We need a removable lid for the connector housing of a fan tray. Assemblers plug in the fan leads through the open side, then close it. Measure x from the tray's top end, y back from its front face and z from mid-width.

The opening faces +x and runs from the shell's back at y 68 to the housing's rear face at y 139. The shell's two sides are 147.6 apart inside and holed for flush M3 screws at x 37.8, y 80 and 125. The housing's rear wall ends in a lip at x 44.8 with M3 threads at y 130.8, z −56 and 33. That wall takes 50 N when the connector mates, and the lid must help to hold it. The chassis leaves room to x 54, screw heads included. 3,000 are wanted yearly.

The lid is also a prop: screwed to both the shell and the rear wall's lip, it ties that wall's free edge to the tray's sides. A flat plate could not reach the shell's screws, so I fold a shallow channel from 1.2 mm galvanised steel, turret punched.

The web lies on the lip at x 44.8 and runs from y 68.2, just clear of the shell's back, to y 139. Its two flanges are 12.8 mm high and 147.2 mm over their outer faces, which leaves 0.2 mm a side. Each has two M3 collars drawn inward, so the shell's outside stays flush.

The flanges stop at y 134.6, short of the rear wall's bend. The flush screws locate the lid, so the two holes over the lip are 3.8 mm and take up the error between the two sets of threads.

The part in CadQuery (millimetres):

```python
"""Housing cover. Closes the end housing's inner side and props the connector wall; x runs along the tray's depth.

x here is the tray's y, and y is the tray's z reversed. z = 0 is the web's outer face, at the tray's x 46,
and the flanges rise toward the tray's top end.
"""

import math

import cadquery as cq

T = 1.2
BEND = 2 * T
RELIEF = 2
GAP = 0.2
LIP, LIP_SCREW = 12.8, 8.2                  # screwed flanges: height, and height of the screw
COLLAR_H = 1.2                              # M3 tapped collars
M3 = 3
HEIGHT = 150
MID = HEIGHT / 2
INNER = MID - T - GAP                       # half the width over the lips that slide between the body's walls
DEPTH = 68
TOWER_Y = 139
COVER_HOLE = 3.8
COVER_SCREW_YS = (80, 125)
PIN_ZS = (-56, 33)


def screwed_lip(x0, x1, edge, screw_xs):
    """A bend and its flange from x0 to x1 with the outer face at y = edge, and tapped M3 collars drawn inward."""
    y = edge - BEND
    c = math.sqrt(0.5)
    flange = (
        cq.Workplane("YZ", origin=(x0, 0, 0))
        .moveTo(y, 0)
        .threePointArc((y + BEND * c, BEND - BEND * c), (edge, BEND))
        .lineTo(edge, LIP)
        .lineTo(edge - T, LIP)
        .lineTo(edge - T, BEND)
        .threePointArc((y + T * c, BEND - T * c), (y, T))
        .close()
        .extrude(x1 - x0)
    )
    screws = cq.Workplane("XZ", origin=(0, edge, 0)).pushPoints([(x, LIP_SCREW) for x in screw_xs])
    collars = screws.circle((M3 + T) / 2).extrude(T + COLLAR_H)
    holes = screws.circle(M3 / 2).extrude(T + COLLAR_H)
    return flange.union(collars).cut(holes)


lip = screwed_lip(DEPTH + GAP, TOWER_Y - BEND - RELIEF, INNER, COVER_SCREW_YS)

cover = (
    cq.Workplane("XY")
    .moveTo((DEPTH + GAP + TOWER_Y) / 2, 0)
    .rect(TOWER_Y - DEPTH - GAP, 2 * (INNER - BEND))
    .pushPoints([(TOWER_Y - LIP_SCREW, -z) for z in PIN_ZS])
    .circle(COVER_HOLE / 2)
    .extrude(T)
    .union(lip)
    .union(lip.mirror("XZ"))
)

result = cover
```
